- Back and cooler of an upright wall-mounted motor drive; 20,000 a year.
- Datum: centre of the front face; x right, y up, z forward, in mm.
- Wall: M4 screws, 8 mm heads, at (±58, ±58). Depth behind the face: 49.5 at most.
- Inverter module, 40 W, 22 × 44.4 at (-9.8, -24): M3 at (-10.6, -4.3) and (-10.6, -43.7).
- Rectifier, 14 W, 30 × 20, M3 at (17, 13). Sink rise: about 40 K.
- Board standoffs: M3 at (±46, ±55) and (1, ±66). Heat sensor: M3 at (-18, -54).
- Cover, 146.5 high: M4 at (±47.75, ±67.5); its skirts, 106.4 apart inside, reach z = -2.5.
- Earth: M4 at (-11, 65.5), and another with an 8 mm washer in the lower end.
- Fan 40 × 40 × 20, holes at 32, M3 × 30 screws, blowing out of the top. It also draws air from the cover.
- Fan lead: grommet in an 11 mm hole at (-33, 63.5).

Fins, flanges and screw lands all run the same way, so one extruded section in 6063-T6 gives them all. It is sawn to 147 mm, then milled, drilled and tapped.

The body is 105.6 mm wide, which slips between the skirts and clears the wall-screw heads. Flanges 3 mm thick carry open 5 mm slots. The base is 6 mm thick, to spread heat and take the front threads.

Ten fins, 40 mm high at 9 mm pitch, taper from 2.6 to 1.3 mm and give about 0.10 m². The gaps are 6.4 mm or more, or 4.7 mm beside one screw land, which keeps the die's tongues stout.

At the top nine of the fins are cut back 20.5 mm, so the 20 mm fan sits inside the length. Two solid lands, 7.5 mm high, take its two screws. The wider land also holds the lower earth thread. Eight 5 mm holes between fins, just below the fan, draw air from the cover.

The model, in CadQuery:

```python
"""Heat sink."""

import cadquery as cq

WIDTH, HEIGHT, SINK_D, SINK_W = 126, 147, 49.5, 105.6
FLANGE_T, SINK_WALL, BASE_T = 3, 2.8, 6
FIXING, SLOT_W = 116, 5  # open slots for M4 wall screws
FINS, FIN_PITCH, FIN_H, FIN_ROOT, FIN_TIP = 10, 9, 40, 2.6, 1.3
PORTS, PORT_H = [(-7.5, -1.5), (22.5, 31.5)], 7.5  # lands for the fan screws
BAY_Y, BAY_X = 53, (-47, 36)  # the fins are cut back for the fan and its lead
GROMMET_AT, GROMMET_HOLE = (-33, 63.5), 11
EARTH_AT = (-11, 65.5)
MOTOR_EARTH, MOTOR_EARTH_THREAD = (27, -HEIGHT / 2, -8), 9  # a second one in the lower end, for the motor cable
BLEEDS, BLEED_D = [(FIN_PITCH * k, 49 - 6.5 * row) for k in (1, 2) for row in range(4)], 5  # the fan draws air through the cover
SENSOR_AT = (-18, -54)
FAN_HOLES = 32
FAN_X = 11.5
FAN_Z = -26.3
FAN_THREAD = 10
COVER_SCREWS = (95.5, 135)
POWER_SCREWS = [(x, t * y) for x, y in ((-46, 55), (1, 66), (46, 55)) for t in (-1, 1)]  # for the board standoffs
MODULE_AT = (-9.8, -24)
MODULE_HOLES = 39.4
MODULE_SLOT_X = -0.8  # its screw slots lie nearer the signal pins
BRIDGE_AT = (17, 13)
SINK_SCREWS = [(MODULE_AT[0] + MODULE_SLOT_X, MODULE_AT[1] + s * MODULE_HOLES / 2) for s in (-1, 1)] + [BRIDGE_AT]


def sink_profile():
    """The extruded section, across x and z, without its fins."""
    half = [
        (SINK_W / 2, 0),
        (SINK_W / 2, FLANGE_T - SINK_D),
        (WIDTH / 2, FLANGE_T - SINK_D),
        (WIDTH / 2, -SINK_D),
        (SINK_W / 2 - SINK_WALL, -SINK_D),
        (SINK_W / 2 - SINK_WALL, -BASE_T),
    ]
    return half + [(-x, z) for x, z in reversed(half)]


FAN_SCREWS = [(FAN_X + s * FAN_HOLES / 2, FAN_Z + FAN_HOLES / 2) for s in (-1, 1)]
COVER_HOLES = [(s * COVER_SCREWS[0] / 2, t * COVER_SCREWS[1] / 2) for s in (-1, 1) for t in (-1, 1)]

sink = (
    cq.Workplane("XZ")
    .polyline(sink_profile())
    .close()
    .extrude(HEIGHT / 2, both=True)
    .edges("|Y")
    .fillet(0.4)
)

# fins and lands
fin = (
    cq.Workplane("XZ", origin=(0, 0, -BASE_T))
    .polyline([(FIN_ROOT / 2, 0), (-FIN_ROOT / 2, 0), (-FIN_TIP / 2, -FIN_H), (FIN_TIP / 2, -FIN_H)])
    .close()
    .extrude(HEIGHT / 2, both=True)
)
for k in range(FINS):
    sink = sink.union(fin.translate(((k - (FINS - 1) / 2) * FIN_PITCH, 0, 0)))
for x0, x1 in PORTS:
    land = cq.Workplane("XY", origin=((x0 + x1) / 2, 0, -BASE_T - PORT_H)).box(
        x1 - x0, HEIGHT, PORT_H, centered=(True, True, False)
    )
    sink = sink.union(land)
between = cq.selectors.BoxSelector(
    (-FINS * FIN_PITCH / 2, -1, -SINK_D - 1), (FINS * FIN_PITCH / 2, 1, -BASE_T + 1)
)
sink = sink.edges("|Y").edges(between).fillet(0.6)

# fan bay
sink = sink.cut(
    cq.Workplane("XY", origin=(BAY_X[0], BAY_Y, -SINK_D)).box(
        BAY_X[1] - BAY_X[0], HEIGHT - BAY_Y, SINK_D - BASE_T, centered=False
    )
)

# wall screw slots
sink = (
    sink.copyWorkplane(cq.Workplane("XY", origin=(0, 0, -SINK_D)))
    .rarray(WIDTH, FIXING, 2, 2)
    .slot2D(WIDTH - FIXING + SLOT_W, SLOT_W)
    .cutBlind(FLANGE_T)
)

# holes through the base
for places, d in (
    (COVER_HOLES + [EARTH_AT], 4),
    (POWER_SCREWS + SINK_SCREWS + [SENSOR_AT], 3),
    ([GROMMET_AT], GROMMET_HOLE),
    (BLEEDS, BLEED_D),
):
    sink = (
        sink.copyWorkplane(cq.Workplane("XY"))
        .pushPoints(places)
        .circle(d / 2)
        .cutBlind(-BASE_T - 0.4)
    )

# threaded holes for the fan and the motor earth
for d, depth in ((3, FAN_THREAD), (2.5, FAN_THREAD + 1.5)):
    sink = (
        sink.copyWorkplane(cq.Workplane("XZ", origin=(0, BAY_Y, 0)))
        .pushPoints(FAN_SCREWS)
        .circle(d / 2)
        .cutBlind(depth)
    )
for d, depth in ((4, MOTOR_EARTH_THREAD), (3.3, MOTOR_EARTH_THREAD + 2)):
    sink = (
        sink.copyWorkplane(cq.Workplane("XZ", origin=MOTOR_EARTH))
        .circle(d / 2)
        .cutBlind(-depth)
    )

result = sink
```
